- Top end of a telescopic leg strut on a lander model. It hinges the strut's tube to a bracket on the body.
- Datum: the hinge pin's axis. The pin is 2 mm in diameter and sits tight in a fork with a gap of 3.5 mm. The fork's cheeks are rounded to 4.5 mm about the pin.
- The tube is 12 mm outside and 8.1 mm inside, and begins 18 mm from the pin. A rod slides in it and comes up to 39 mm from the pin.
- The strut swings about 7° on the pin.
- Load: 50 N along the strut, when the model rocks on two feet.
- Twelve a year. Visible, indoors.

Everything but the tongue is round about the strut's axis. The eye is therefore turned from 6061-T6 bar, and only two flats and a cross hole are added on the mill.

The tongue is 3 mm thick in the 3.5 mm fork, and its end is rounded to 3.5 mm about the pin. Its flats end 5.5 mm from the pin, 1 mm beyond the cheeks, so the thicker stem clears them as the strut swings. The hole is 2.2 mm and turns freely on a pin that is tight in the fork. At 50 N the pin bears with 50 / (2 x 3) = 8 MPa.

An 8 mm spigot, 12 mm long, is glued into the tube. It ends 30 mm from the pin, 9 mm short of the rod. The 12.5 mm collar stops the tube at 18 mm and just covers its sawn end. The eye is painted black.

CAD program (FreeCAD, mm):

```python
"""Strut eye."""

import math

import FreeCAD as App
import Part
from FreeCAD import Vector

LEAD = 0.4
PIN_L = 10
EYE_BORE = 2.2
TONGUE_T = 3
TONGUE_L = 5.5
EYE_HEAD = [(0, -3.5), (7, 0, 3.5)]
SLEEVE_FROM = 18
ROD_D = 8
STRUT_EYE = [*EYE_HEAD, (7, 9), (11.5, 9), (12.5, 9.5), (12.5, SLEEVE_FROM), (ROD_D, SLEEVE_FROM), (ROD_D, 29.6), (ROD_D - 2 * LEAD, 30)]
SIDES = (1, -1)


def bulge(start, end, radius):
    """The outward arc between two points of a turned outline."""
    chord = end - start
    rise = radius - math.sqrt(radius**2 - (chord.Length / 2) ** 2)
    out = Vector(chord.z, 0, -chord.x).normalize()
    return Part.Arc(start, (start + end) * 0.5 + out * rise, end)


def turned(rows):
    """The solid of revolution of a turned outline, about z."""
    rows = [(0, rows[0][1])] * (rows[0][0] > 0) + list(rows) + [(0, rows[-1][1])] * (rows[-1][0] > 0)
    edges = []
    for a, b in zip(rows, rows[1:] + rows[:1]):
        ends = Vector(a[0] / 2, 0, a[1]), Vector(b[0] / 2, 0, b[1])
        curve = bulge(*ends, b[2]) if len(b) > 2 else Part.LineSegment(*ends)
        edges.append(curve.toShape())
    return Part.Face(Part.Wire(edges)).revolve(Vector(0, 0, 0), Vector(0, 0, 1), 360)


flats = [
    Part.makeBox(
        2 * PIN_L, PIN_L, PIN_L,
        Vector(-PIN_L, side * (TONGUE_T + PIN_L) / 2 - PIN_L / 2, TONGUE_L - PIN_L),
    )
    for side in SIDES
]
bore = Part.makeCylinder(EYE_BORE / 2, 2 * PIN_L, Vector(0, -PIN_L, 0), Vector(0, 1, 0))

end = turned(STRUT_EYE)
for tool in [*flats, bore]:
    end = end.cut(tool)

result = end.removeSplitter()
Part.show(result)
```
